On a helicopter's rotor head, a small paddle flies on each side of a tilting aluminium frame. Design the rod that carries one paddle.

Distances are from the rotor's axis. The frame is 10 mm high and has a 5 mm reamed socket that runs through from 22.5 to 33 mm. A lever on two ball bearings of 5 mm bore turns on the rod just outside the frame, and a set collar follows, out to 45.4 mm. The paddle begins at 220 mm, has an M5 thread 26 mm deep, and is locked by a thin nut 2.5 mm high.

At 1,000 rpm the paddle pulls outward with about 190 N. It also bends the rod up and down once a turn, most of all where the rod leaves the frame. The paddle's angle must be adjustable, and the rod must never come out. It works in rain. 80 a year.

The bearings and the socket both call for 5 mm, so drawn 304 rod serves as it comes: round enough for the bearings, and rustproof. It is cut to 223 mm, from 23 mm out to 246 mm, where it fills the paddle's thread.

The real question is how to hold the inner end. A thread in the frame would put notches where the rod bends most. I leave that end plain and fix it in the socket with retaining compound, backed by a 2 mm spring pin. The pin's cross hole is 3.5 mm from the end, 6.5 mm inside the socket's mouth, so the frame supports the rod there.

At that hole about 10 mm² of steel is left, and the paddle's 190 N with the rod's own 50 N makes 24 MPa. The outer 32 mm is threaded M5. That covers the paddle and the lock nut, with some thread to spare for setting the paddle's angle.

The model, in OpenSCAD:

```openscad
// Stabiliser bar: z runs outward from its inner end, which lies 23 mm from the rotor's axis; y is up.

$fn = 96;

SPRING_PIN_D = 2;  // nominal diameter: that of the drilled hole
BAR_D = 5;
BAR_ENDS = [23, 246];
BAR_PIN_Y = 26.5;  // the rod's plain end is bonded and pinned in the frame, so that no thread lies where the bar bends most

difference() {
    cylinder(d = BAR_D, h = BAR_ENDS[1] - BAR_ENDS[0]);
    translate([0, BAR_D, BAR_PIN_Y - BAR_ENDS[0]])
        rotate([90, 0, 0])
            cylinder(d = SPRING_PIN_D, h = 2 * BAR_D);
}
```
